A strain wave gear's fixed ring sits in this carrier, which closes the rear of the housing. Datum is the housing's rear face, Ø116, with a Ø98 H6 register 18 mm deep, four M5 threads and a Ø4 dowel on Ø107. The ring gear is Ø85 h6 x 10, with its rear face 4 mm ahead of the datum and twelve M4 screws on Ø75. Its teeth start to pass over the delicate cup 12.5 mm before home. An input housing bolts on 7 mm behind the datum: Ø65.97 spigot with an O-ring, six M4 on the same Ø75, and it must be led in straight. Torque is 157 N m, and grease must not escape. 100 a year.

Ring gear and cup must run on one axis. The Ø98 spigot, the Ø85 seat and the Ø66 bore are therefore turned in one chucking, from C45. The spigot centres; a radial slot lets the housing's dowel fix only the angle.

The teeth meet 12.5 mm from home, so a skirt of Ø97.92 reaches 17 mm ahead and is in the register before that.

Two sets of M4 threads share Ø75, from opposite sides. They are offset by 15° and stop blind in an 11 mm web, so no hole leads grease past the seals. Two Ø4 guide pin holes at 105° and 225° lead the input housing in, one way only.

An O-ring groove 2.2 mm wide lies in the spigot. The rear bore opens with a 20° ramp that spares the other O-ring. Four M5 at 9 kN grip 4 × 9,000 × 0.0535 × 0.15 = 290 N m.

CAD program (build123d, mm):

```python
"""Ring carrier."""

import math
from build123d import *

BREAK = 0.3
EDGE = 0.5
LEAD_IN = 1
ROOT_R = 0.5
SPIGOT_PLAY = 0.03
RAMP_L, RAMP_ANGLE = 2, 20  # the lead-in for O-rings and seal lips
DRILL_POINT = 140
PITCH = {4: 0.7, 5: 0.8, 6: 1, 8: 1.25, 10: 1.5}
TAP_DRILL = {4: 3.3, 5: 4.2, 6: 5, 8: 6.8, 10: 8.5}
CLEARANCE = {4: 4.5, 5: 5.5, 6: 6.6, 8: 9}
DRILL_PAST = 2.5  # pitches of drilled hole under a blind thread
DOWEL_D = 4
DOWEL_L = 8
DOWEL_ROOM = 0.5
REAM_STOCK = 0.2
REAM_SHORT = 0.7
GLAND_DEPTH = 1.15
GLAND_W = 2.2
GLAND_Z = 2.5
COLLAR_D = 116
REGISTER_D = 98
RING_D = 85
RING_M, RING_SCREWS, RING_PCD = 4, 12, 75
CARRIER_T = 7
CARRIER_SPIGOT_L, RING_SEAT_Z, CARRIER_BORE = 9, 4, 66
SKIRT_L, SKIRT_BORE, SKIRT_PLAY = 17, 94, 0.08  # the skirt is in the register before the teeth meet, 12.5 from home
GUIDE_DEPTH = 6
GUIDE_ANGLES = (105, 225)  # unevenly spaced, so that it fits one way only
WEB_THREAD = 7.2  # the holes in its web are blind, so that none passes the O-rings by
CARRIER_M, CARRIER_SCREWS, CARRIER_PCD, CARRIER_ANGLE = 5, 4, 107, 45
CARRIER_DOWEL_ANGLE = 270
DOWEL_SLOT_L = 5
INPUT_M = 4
INPUT_SCREWS = 6
INPUT_ANGLE = 15


def C(size):
    """A chamfered corner of a turned outline."""
    return "chamfer", size


def R(size):
    """A rounded corner of a turned outline."""
    return "radius", size


def section(corners):
    """Half of a turned piece's section, from its corners: (diameter, z), with C() or R() where the corner is broken."""
    with BuildSketch(Plane.XZ) as half:
        Polygon(*[(d / 2, z) for d, z, *_ in corners], align=None)
        for d, z, (kind, size) in [c for c in corners if len(c) > 2]:
            corner = half.vertices().sort_by_distance((d / 2, z, 0))[0]
            chamfer(corner, size) if kind == "chamfer" else fillet(corner, size)
    return half.sketch


def ring(bore, d, z0, z1, edge=None):
    """The corners of a plain ring."""
    return [(*corner, C(edge)) if edge else corner for corner in ((bore, z0), (d, z0), (d, z1), (bore, z1))]


def gland(d, z=GLAND_Z):
    """An O-ring's groove in a spigot."""
    return ring(d - 2 * GLAND_DEPTH, d + 1, z, z + GLAND_W)


def ramp(d, z, way, length=RAMP_L, side=-1):
    """The corners of a lead-in, from the face at z along way: in a bore (-1) or on a shaft (1)."""
    return [(d - 2 * side * length * math.tan(math.radians(RAMP_ANGLE)), z), (d, z + way * length)]


def point_length(d, point=DRILL_POINT):
    return d / 2 / math.tan(math.radians(point / 2))


def drilled_depth(m, thread):
    return thread + DRILL_PAST * PITCH[m]


def drilled(d, depth, mouth=(), point=DRILL_POINT):
    """The room of a blind hole from z = 0 down, with the drill's point; mouth: the corners of its wider part."""
    corners = [(0, 0), *(mouth or [(d, 0)]), (d, -depth), (0, -depth - point_length(d, point))]
    return Solid.revolve(section(corners).face(), 360, Axis.Z)


def tapped(m, thread):
    return drilled(TAP_DRILL[m], drilled_depth(m, thread), [(m, 0), (m, -thread), (TAP_DRILL[m], -thread)])


def reamed(depth, d=DOWEL_D):
    return drilled(d - REAM_STOCK, depth + REAM_SHORT, [(d, 0), (d, -depth), (d - REAM_STOCK, -depth)])


def circle_of(pcd, count, start=0):
    """The places of a hole circle."""
    return [polar(pcd / 2, start + 360 * k / count) for k in range(count)]


def polar(r, angle):
    return r * math.cos(math.radians(angle)), r * math.sin(math.radians(angle))


def facing(z, way=1):
    """The plane across the axis at z, looking toward the output (1) or the input (-1)."""
    return Plane((0, 0, z), x_dir=(1, 0, 0), z_dir=(0, 0, way))


def holes_at(z, places, way=1):
    return Locations(*[Pos(x, y, z) * facing(0, way).location for x, y in places])


CARRIER_HOLES = circle_of(CARRIER_PCD, CARRIER_SCREWS, CARRIER_ANGLE)
CARRIER_DOWEL_DEPTH = DOWEL_L / 2 + DOWEL_ROOM
SKIRT_D = REGISTER_D - SKIRT_PLAY
CARRIER_FRONT = [(SKIRT_D, SKIRT_L, C(EDGE)), (SKIRT_D, CARRIER_SPIGOT_L), (REGISTER_D, CARRIER_SPIGOT_L - LEAD_IN), (REGISTER_D, 0, R(ROOT_R)), (COLLAR_D, 0, C(BREAK))]
CARRIER_REAR = [(COLLAR_D, -CARRIER_T, C(BREAK))]
CARRIER_MOUTH = ramp(CARRIER_BORE, -CARRIER_T, 1)
CARRIER_RECESS = [(SKIRT_BORE, SKIRT_L, C(BREAK)), (SKIRT_BORE, CARRIER_SPIGOT_L, R(ROOT_R)), (RING_D, CARRIER_SPIGOT_L, C(EDGE)),
                  (RING_D, RING_SEAT_Z, R(ROOT_R)), (CARRIER_BORE, RING_SEAT_Z, C(BREAK))]
RING_HOLES = circle_of(RING_PCD, RING_SCREWS)
INPUT_HOLES = circle_of(RING_PCD, INPUT_SCREWS, INPUT_ANGLE)
GUIDE_PLACES = [polar(RING_PCD / 2, angle) for angle in GUIDE_ANGLES]
DOWEL_SLOT_W = DOWEL_D + 2 * SPIGOT_PLAY

with BuildPart() as carrier:
    revolve(section(CARRIER_FRONT + CARRIER_REAR + CARRIER_MOUTH + CARRIER_RECESS[::-1]), Axis.Z)
    revolve(section(gland(REGISTER_D)), Axis.Z, mode=Mode.SUBTRACT)
    with holes_at(RING_SEAT_Z, RING_HOLES):
        add(tapped(RING_M, WEB_THREAD), mode=Mode.SUBTRACT)
    with holes_at(-CARRIER_T, INPUT_HOLES, -1):
        add(tapped(INPUT_M, WEB_THREAD), mode=Mode.SUBTRACT)
    with holes_at(-CARRIER_T, GUIDE_PLACES, -1):
        add(reamed(GUIDE_DEPTH + DOWEL_ROOM), mode=Mode.SUBTRACT)
    with Locations(*CARRIER_HOLES):
        Hole(CLEARANCE[CARRIER_M] / 2)
    with BuildSketch():  # a radial slot: the spigot centres, the dowel only clocks
        with PolarLocations(CARRIER_PCD / 2, 1, CARRIER_DOWEL_ANGLE):
            SlotOverall(DOWEL_SLOT_L, DOWEL_SLOT_W)
    extrude(amount=-CARRIER_DOWEL_DEPTH, mode=Mode.SUBTRACT)

result = carrier.part
```
